On top of a filling nozzle sits a plastic seal bush that product pressure tries to lift out. Your plate keeps it down.

Datum is the nozzle's axis and its flat top, 48 mm in diameter. The bush has a 21 mm flange, flush with that top. In the flange, open upwards, is a recess of 11.4 mm with an O-ring round an 8 mm rod; the rod slides up and down through your plate without touching it. Four M4 threads go through the nozzle's 7 mm thick rim, on a 25.5 mm square. Posts of 7 mm diameter stand on the plate, with M4 studs 9 mm long that screw into them.

The lift is about 75 N, and the posts pull upwards with up to 188 N more. It is washed with the nozzle every day. 300 a year.

A flat disc does this. I cut it by laser from 3 mm 304 and tumble it to take off the burrs; there is nothing to machine.

It is 48 mm across, the same as the nozzle's top, so no ledge collects paste. The middle hole is 9 mm: half a millimetre clear of the rod all round, yet smaller than the 11.4 mm recess, so the plate also keeps the O-ring in.

Four 4.5 mm holes on the 25.5 mm square let the posts' studs through, and the posts clamp the plate without screws of its own. With 3 mm of plate the 9 mm studs have 6 mm of thread in the 7 mm rim, and don't come out below. Lift and pull together are 263 N, or 66 N a stud.

The part in FreeCAD (millimetres):

```python
"""Gland plate."""

import FreeCAD as App
import Part
from FreeCAD import Vector

SIDES = (-1, 1)  # either side of the nozzle's axis
CLEAR = {3: 3.4, 4: 4.5, 5: 5.5, 6: 6.6, 8: 9}
COMPACT_HOLES = 25.5
GLAND_D = 48
GLAND_T = 3
GLAND_HOLE = 9

COMPACT_SCREWS = [(a * COMPACT_HOLES / 2, b * COMPACT_HOLES / 2) for a in SIDES for b in SIDES]

plate = Part.makeCylinder(GLAND_D / 2, GLAND_T)
holes = [Part.makeCylinder(GLAND_HOLE / 2, GLAND_T)]
holes += [Part.makeCylinder(CLEAR[4] / 2, GLAND_T, Vector(x, y, 0)) for x, y in COMPACT_SCREWS]

result = plate.cut(holes)
Part.show(result)
```
